Four of these brackets, two a side, hold the slotted strips of a 25-wafer cassette. Take the wafer's centre as zero, x outward and y toward the mouth. Five strips end in tabs 5 x 2 mm at x 98.75, y 8, 25.5, 43, 60.5 and 78, with the 5 mm along x. A sixth ends in a 5 x 2.5 mm tab, lying radially, centred at 97.75 mm radius and 33.5° below the x axis. The mouth flange's inner face is at y 102, with a 5.15 x 2.65 mm slot at x 98.75. The foot rail is a plate from x 62.5 inward to 60, with a step at y −75 that the bracket enters. Posts with 3.5 mm ends stand at x 89.5, y ±19 on two of the brackets, and at y 19 alone on the other two. The sixth strip loads the bracket with 6 N; a hand can pull 50 N on one post. It is baked at up to 400 °C. Yearly need: 1,200.

Every interface lies in one plane, so this is a flat 2.5 mm profile in 316L, with all the tab slots laser-cut from one zero. That keeps the strips in line with each other.

A 13.5 mm wide leg runs down the five tabs. An arm of the same width turns inward at 45° past the sixth and butts on the rail, ending in a tongue that reaches 2.5 mm into the rail's step. At the top, a 5 mm tab enters the flange. Slots have 0.15 mm of play, enough to lay the bracket over six tabs at once.

The posts stand inside the leg's edge, so two round lugs, 9 mm wide, reach out to them. Their 3.6 mm holes are drilled and leave 2.7 mm of metal around. A flat plate can be turned over, so one shape serves all four places; in two of them the hole at y −19 stays empty.

The part in FreeCAD (millimetres):

```python
"""End bracket."""

import math

import FreeCAD as App
import Part
from FreeCAD import Vector

SHEET = 2.5
TAB = 5
TAB_PLAY = 0.15
WAFER = 200
ROOT_X = 101
TOOTH = 9
SPINE = 4.5
GUIDE_SHEET = 2
ROWS, ROW_Y, ROW_PITCH = 5, 8, 17.5  # the first row carries a flat wafer ahead of its centre, sloping toward the seat
ARM_ANGLE = 45
SEAT_ANGLE = 33.5  # lower combs stand radial, not square to the arm, so plain slot floors lie tangent to the rim
TIP_X, SIDE_X = ROOT_X - TOOTH, ROOT_X + SPINE
STRIP_MID = (SPINE - TOOTH) / 2
Z_AXIS = Vector(0, 0, 1)
SEAT_TURN = App.Rotation(Z_AXIS, -SEAT_ANGLE)
SEAT = App.Placement(SEAT_TURN.multVec(Vector(WAFER / 2, 0, 0)), SEAT_TURN)
ROW_PLACES = [App.Placement(Vector(ROOT_X, ROW_Y + row * ROW_PITCH, 0), App.Rotation()) for row in range(ROWS)]
FLANGE_Y = 102
FOOT_X = 60
TONGUE_Y = -75  # the bracket's tongue lies in the foot rail's step
POST_X, POST_Y, LUG_R = 89.5, 19, 4.5
POST_HOLE = 3.6


def arm_point(x, offset):
    """The point at x on a line along the bracket's arm, offset outward from the lower slot roots."""
    start = SEAT.Base + App.Rotation(Z_AXIS, -ARM_ANGLE).multVec(Vector(offset, 0, 0))
    return Vector(x, start.y + (x - start.x) * math.tan(math.radians(ARM_ANGLE)), 0)


def lug(y):
    """A lug on the leg's inner side, round about the post at y."""
    low, high = Vector(POST_X, y - LUG_R, 0), Vector(POST_X, y + LUG_R, 0)
    arc = Part.Arc(high, Vector(POST_X - LUG_R, y, 0), low).toShape()
    sides = Part.makePolygon([low, Vector(TIP_X, y - LUG_R, 0), Vector(TIP_X, y + LUG_R, 0), high])
    return Part.Face(Part.Wire([arc] + sides.Edges)).extrude(Vector(0, 0, SHEET))


def slot(place, thickness):
    """The cutter for a strip's tab at place."""
    length, width = TAB + TAB_PLAY, thickness + TAB_PLAY
    box = Part.makeBox(length, width, SHEET, Vector(STRIP_MID - length / 2, -width / 2, 0))
    return box.transformed(place.toMatrix())


# leg and arm; the arm butts on the foot rail and ends in a tongue
outline = [
    Vector(SIDE_X, FLANGE_Y, 0),
    Vector(TIP_X, FLANGE_Y, 0),
    arm_point(TIP_X, -TOOTH),
    arm_point(FOOT_X, -TOOTH),
    Vector(FOOT_X, TONGUE_Y, 0),
    Vector(FOOT_X + SHEET, TONGUE_Y, 0),
    arm_point(FOOT_X + SHEET, SPINE),
    arm_point(SIDE_X, SPINE),
]
plate = Part.Face(Part.makePolygon(outline + outline[:1])).extrude(Vector(0, 0, SHEET))
lugs = [lug(y) for y in (-POST_Y, POST_Y)]  # lugs for the posts
tab = Part.makeBox(TAB, SHEET, SHEET, Vector(ROOT_X + STRIP_MID - TAB / 2, FLANGE_Y, 0))
bracket = plate.multiFuse(lugs + [tab]).removeSplitter()

cutters = [slot(SEAT, SHEET)] + [slot(place, GUIDE_SHEET) for place in ROW_PLACES]
cutters += [Part.makeCylinder(POST_HOLE / 2, SHEET, Vector(POST_X, y, 0)) for y in (-POST_Y, POST_Y)]
bracket = bracket.cut(cutters)

result = bracket
Part.show(result)
```
